Grippers are bolted to this part, the last one on a 10 kg robot arm. Depths are measured back from the tool face.

- Tool face: pattern of ISO 9409-1-50-4-M6. Four M6 threads, 6 mm deep, on a 50 mm circle; a 6 mm H8 dowel hole on the same circle; a 31.5 mm H8 recess, 6 deep; a 63 mm h8 spigot, 7 long.
- An M8 × 1 socket faces sideways on the dowel's side, its axis at depth 22. With its cap it takes 13.5 mm and must stay within 50 mm of the axis.
- A round circuit board, 55 mm across and 1.6 thick, sits inside on three M2 screws on a 48 mm circle. It needs 2 mm free on the side toward the tool.
- A closing ring, 75 mm across, meets this part at depth 30.7. Its 69.9 mm spigot enters 3 mm, and M2.5 screws on a 63 mm circle hold it.
- Moment: up to 26 N m, in an emergency stop. Splashes; bare hands.
- Yearly need: 1,500.

Nearly every feature is round and the tool face needs close fits, so I turn it from 6061, then drill and tap it. It is tumbled and anodised against handling.

The board goes in from the back, into a 56 mm room. It rests on a ledge at depth 14, with a pocket 2.3 mm deeper in front of it for solder and pins. That leaves 5.7 mm between the pocket and the tool recess. The M6 drillings stop about 3 mm short of the inside, so tool screws open no path for water.

The side wall is 9.5 mm thick. A spot face 36.5 mm from the axis seats the socket and leaves 8.5 mm for its thread.

The ring's M2.5 threads lie in the land between the room and the ring's 70 mm seat. There are nine at 36° steps; a tenth would run into the socket. Threads and dowel hole on the tool face are countersunk 0.5 mm.

CAD program (build123d, mm):

```python
"""Tool flange.

The tool face is at z = -39.7 and looks toward -z, so a depth in the brief is z + 39.7. z = 0 is the closing ring's far rim.
"""

import math
from dataclasses import dataclass
from types import SimpleNamespace as Sizes
from build123d import *

TOOL_LENGTH = 94
STATOR_BOND = Sizes(play=0.3, land=3)  # flexible epoxy, thick enough to follow the housing's growth of 0.07 at 80 C; a short land centres the stack
DRAFT = math.tan(math.radians(1))
EDGE_BREAK = 0.5  # on cut edges that a hand meets
THREAD = {  # pitch, clearance hole, socket head and its key, hexagon head across flats and high
    2: Sizes(pitch=0.4, clear=2.4, head=3.8, key=1.5),
    2.5: Sizes(pitch=0.45, clear=2.9, head=4.5, key=2),
    3: Sizes(pitch=0.5, clear=3.4, head=5.5, key=2.5, flats=5.5, high=2),
    4: Sizes(pitch=0.7, clear=4.5, head=7, key=3, flats=7, high=2.8),
    5: Sizes(pitch=0.8, clear=5.5, head=8.5, key=4),
    6: Sizes(pitch=1, clear=6.6, head=10, key=5, flats=10, high=4),
    10: Sizes(pitch=1.5, clear=11, head=16, key=8),
}
RIM_SLANT = 15
COUPLING_SCREWS = 10
POST = Sizes(m=3, flats=5.5, stud=6, thread=7, lower=25)
NOSE_SEALED = 2.2  # the input shaft's nose reaches so far into its seal
RETAINER = Sizes(thick=1.2, rim=1.5, inset=3.5, corner=5, proud=0.1)  # proud: of the rear bearing, so that it is clamped
WHEEL = Sizes(at=0.8, thick=2, arms=4, arm=4, play=0.3, short=1.6)  # short: from its tips to the pin's axis
CLUTCH = Sizes(lining=0.8, friction=0.35, shim=0.5)
WAVE_WASHER = Sizes(thick=0.25, wave=0.5, travel=0.5, newtons=40)  # wave: what is left of it after the travel


def bearing(name, bore, outside, wide, kilonewtons, grams):
    return Sizes(name=name, bore=bore, outside=outside, wide=wide, land=round(bore + 0.32 * (outside - bore), 1),
                 spec=dict(bought=f"thin section bearing {bore} x {outside} x {wide}, radial, sealed both sides, C3, {kilonewtons} kN", grams=grams / 2))


SMALL = Sizes(name="small", bore=11, tip=15, flats=13.6, groove=14.3, clip=1, lug=3.6, shoulder=20,
              bearing=bearing("6803", 17, 26, 5, 2.1, 8), lip=23.5, snap=(16.3, 1.2), seal=(28, 3), nose=13, nose_seal=(22, 3),
              tube=10, tube_stock=10.5, tube_bearing=bearing("6800", 10, 19, 5, 1.7, 5), collar=24, collar_circle=18,
              washer=22, washer_thick=0.8, wheel_root=1.5, shim=22, board=1.6,
              pin_radius=21, hub=21, hub_neck=14, ring=29, plate=9, plate_rim=6, lead_hole=6)
LARGE = Sizes(name="large", bore=17, tip=25, flats=23, groove=23.9, clip=1.2, lug=4.4, shoulder=33,
              bearing=bearing("6806", 30, 42, 7, 4.5, 25), lip=39.5, snap=(29, 1.5), seal=(45, 4), nose=22, nose_seal=(32, 4),
              tube=15, tube_stock=16, tube_bearing=bearing("6802", 15, 24, 5, 2, 7), collar=36, collar_circle=27,
              washer=38, washer_thick=2, wheel_root=5, shim=35, board=2,
              pin_radius=27, hub=30, hub_neck=20, ring=41, plate=12, plate_rim=8, lead_hole=10)


def module(size, barrel, neck, end, mate, port, rim, arc, blend, wall, cap, coupling, gear, motor, shaft, plate, washers=0, disc=None, hollow=None, bridge=False):
    """One size of joint module, with the heights that follow from its sizes."""
    j = Sizes(**locals())
    j.face = -mate - coupling.recess  # output flange's face
    j.seat = gear.at + gear.long  # reducer on the web
    j.bearing_at = j.seat + shaft.seal[1] + 1
    j.hub = j.bearing_at + shaft.bearing.wide
    j.deck = plate.at + shaft.plate_rim  # top of the bearing plate
    j.under = j.deck - shaft.plate
    j.rear = j.under - RETAINER.proud  # rear bearing
    j.board = j.deck + POST.lower
    j.post_top = j.board + shaft.board + cap.post
    j.clutch_at = WHEEL.at - CLUTCH.lining - shaft.washer_thick
    j.clutch_top = WHEEL.at + WHEEL.thick + CLUTCH.lining + shaft.washer_thick
    j.shim_at = j.clutch_top + (disc.fitted if disc else washers * WAVE_WASHER.thick + WAVE_WASHER.wave)
    j.relief = gear.at - 0.8 * gear.o_ring[1]  # floor of the output flange, under the O-ring
    j.nose = j.relief - NOSE_SEALED
    j.tip_at = gear.at + 0.2  # the shoulder behind the input shaft's nose
    j.wave_at = gear.at + 3.2
    j.wave_end = j.wave_at + gear.teeth + 2
    j.room = barrel - 2 * wall  # at the rim's highest point
    j.room_top = rim + cap.lap + barrel / 2 * math.tan(math.radians(RIM_SLANT))
    j.room_low = j.room - 2 * DRAFT * (j.room_top - plate.at)
    j.stator_bore = motor.d + STATOR_BOND.play
    j.sleeve = 36 if shaft is LARGE else None  # bore of the rotor sleeve
    return j


SIZE_14 = module(
    14, barrel=76.5, neck=75, end=45, mate=54.3, port=48.2, rim=29, arc=(41.5, 24.5), blend=2.5, wall=2.5, shaft=SMALL, washers=1,
    cap=Sizes(d=75, top=60.5, edge=3.5, wall=2, skirt=1.5, lap=2.5, post=14, post_radius=30, grooves=0),
    coupling=Sizes(pilot=72, recess=6, proud=1.5, circle=63, screw=(3, 12), washer=(6, 0.5), eye=7,
                   locating=(3, 6), ring=3.6, slack=0, sunk=0, rib=2, boss=6.6, pockets=24, window=(9, 21)),
    gear=Sizes(at=-50, d=70, long=23.5, spline=50, proud=7, pitch=35, teeth=6, roller=3.5, web=6, boss=6, ratio=100, rated=10, peak=36,
               circle=64, count=8, screw=(3, 22), out_circle=44, out_count=8, out_screw=(3, 12), grip=7, o_ring=(37, 1), grams=(220, 150, 40)),
    motor=Sizes(at=-15, d=50, stack=14, winding=4, gap=35, bore=26, rim=1.6, slots=18, poles=20, torque=0.42, grams=(69, 43, 49)),
    plate=Sizes(at=8, d=68, circle=60, screw=(3, 12), board=68, notch=(26, 18)))
TOOL = Sizes(face=SIZE_14.mate - TOOL_LENGTH, spigot=(63, 7), recess=(31.5, 6), circle=50, m=6, thread=6, dowel=6,
             seam=9, ring=12, ring_spigot=70, ring_bore=50, ring_screw=(2.5, 8), room=56, ledge=(42, 25.7), floor=28,
             board=55, board_thick=1.6, board_circle=48, board_screw=(2, 6), board_angles=(90, 270, 0), socket_back=22, socket=(8, 1, 5), socket_seat=36.5, socket_top=50)
SIDEWAYS = Rot(0, 90, 0) * Rot(0, 0, 180)  # swaps x and z: from a module's axis to its port's
FLIP = Rot(180, 0, 0)
UP = (Align.CENTER, Align.CENTER, Align.MIN)


class R(float):
    """Marks a corner's size as a radius; a plain number is a chamfer."""


def contour(points):
    """Corners (diameter, z[, chamfer or R]) of a closed section as (radius, z, centre); centre is that of the arc which ends there."""
    spots, out = [Vector(p[0] / 2, p[1]) for p in points], []
    for k, (point, here) in enumerate(zip(points, spots)):
        if len(point) < 3:
            out.append((here.X, here.Y, None))
            continue
        back, on = (spots[k - 1] - here).normalized(), (spots[(k + 1) % len(spots)] - here).normalized()
        size, centre = point[2], None
        if isinstance(size, R):
            half = math.acos(back.dot(on)) / 2
            middle = here + (back + on).normalized() * (size / math.sin(half))
            size, centre = size / math.tan(half), (middle.X, middle.Y)
        start, end = here + back * size, here + on * size
        out += [(start.X, start.Y, None), (end.X, end.Y, centre)]
    return out


def section(points):
    """The sketch of a round piece's half section."""
    corners = contour(points)
    with BuildSketch(Plane.XZ, mode=Mode.PRIVATE) as sketch:
        with BuildLine():
            for a, b in zip(corners, corners[1:] + corners[:1]):
                start, end = Vector(a[:2]), Vector(b[:2])
                if b[2]:
                    centre = Vector(b[2])
                    ThreePointArc(start, centre + (start + end - centre * 2).normalized() * (start - centre).length, end)
                else:
                    Line(start, end)
        make_face()
    return sketch.sketch


def turned(points):
    with BuildPart() as piece:
        revolve(section(points), Axis.Z)
    return piece.part


def polar(radius, angle):
    return radius * math.cos(math.radians(angle)), radius * math.sin(math.radians(angle))


def circle_of(diameter, count, start=None):
    """Evenly spaced places; without a start angle they straddle the x axis."""
    return [polar(diameter / 2, (180 / count if start is None else start) + k * 360 / count) for k in range(count)]


@dataclass
class Holes:
    """Like holes in the face z = at of a frame, drilled from above, or from below if side is -1."""
    name: str
    places: list
    at: float
    d: float
    deep: float
    side: int = 1
    frame: Location = None
    thread: tuple = None  # size, pitch, depth
    counterbore: tuple = None  # diameter, depth
    countersink: float = None  # diameter, at 90 degrees
    reamed: bool = False
    flat: bool = False

    def mouths(self):
        return [(self.frame or Pos()) * Pos(x, y, self.at) * (Pos() if self.side > 0 else FLIP) for x, y in self.places]


def tapped(name, places, at, m, engaged, pitch=None, **more):
    """Tapped holes for screws that go in so far: the tap and the drill each go 1.5 pitches further, or more."""
    pitch = pitch or THREAD[m].pitch
    run_out = math.ceil(16 * pitch) / 10
    return Holes(name, places, at, round(m - pitch, 2), more.pop("deep", engaged + 2 * run_out), thread=(m, pitch, engaged + run_out), **more)


def drill(*sets):
    """Cuts sets of holes from the piece that is being built."""
    tools = []
    for holes in sets:
        wide, down = holes.counterbore or (holes.thread[::2] if holes.thread else (holes.d, None))
        point = 0 if holes.flat else holes.d / 2 * math.tan(math.radians(20))
        step = [(wide, -down), (holes.d, -down)] if down else []
        if holes.countersink:
            wide, step = holes.countersink, [(wide, (wide - holes.countersink) / 2), *step]
        tool = turned([(0, 0), (wide, 0), *step, (holes.d, -holes.deep), (0, -holes.deep - point)])
        tools += [mouth * tool for mouth in holes.mouths()]
    add(tools, mode=Mode.SUBTRACT)


TOOL_RING_GRIP = 3.3
TOOL_RING_PLACES = [p for p in circle_of(SIZE_14.coupling.circle, COUPLING_SCREWS, 0) if p[0] > 1 - SIZE_14.coupling.circle / 2]  # none over the socket
TOOL_SOCKET = Pos(0, 0, TOOL.face + TOOL.socket_back) * Rot(0, 0, 180) * SIDEWAYS * Pos(0, 0, TOOL.socket_seat)


def tool_flange_section():
    t, body = TOOL, SIZE_14.neck
    (spigot, proud), (recess, deep), (ledge, down) = t.spigot, t.recess, t.ledge
    return [(0, t.face + deep), (recess, t.face + deep), (recess, t.face, 0.5), (spigot, t.face, 0.8), (spigot, t.face + proud), (body, t.face + proud, 1),
            (body, -t.seam, 0.3), (t.ring_spigot, -t.seam, 0.3), (t.ring_spigot, -t.ring), (t.room, -t.ring, 0.3), (t.room, -down), (ledge, -down),
            (ledge, -t.floor), (0, -t.floor)]


def tool_board_places():
    return [polar(TOOL.board_circle / 2, a) for a in TOOL.board_angles]


def tool_flange_holes():
    t, (m, pitch, long) = TOOL, TOOL.socket
    return [Holes("tool threads", circle_of(t.circle, 4), t.face, t.m - THREAD[t.m].pitch, t.thread + 3, side=-1, thread=(t.m, THREAD[t.m].pitch, t.thread + 1), countersink=t.m + 2 * EDGE_BREAK),
            Holes("dowel hole", [(-t.circle / 2, 0)], t.face, t.dowel, t.thread, side=-1, countersink=t.dowel + 2 * EDGE_BREAK, flat=True, reamed=True),
            tapped("ring threads", TOOL_RING_PLACES, -t.ring, t.ring_screw[0], t.ring_screw[1] - TOOL_RING_GRIP),
            tapped("board threads", tool_board_places(), -t.ledge[1], t.board_screw[0], t.board_screw[1] - TOOL.board_thick),
            tapped("socket thread", [(0, 0)], 0, m, long, pitch, frame=TOOL_SOCKET, deep=t.socket_seat - t.room / 2 + 1)]


with BuildPart() as flange:
    revolve(section(tool_flange_section()), Axis.Z)
    with Locations(TOOL_SOCKET):  # spot face for the socket
        Cylinder(5.5, 2, align=UP, mode=Mode.SUBTRACT)
    drill(*tool_flange_holes())

result = flange.part
```
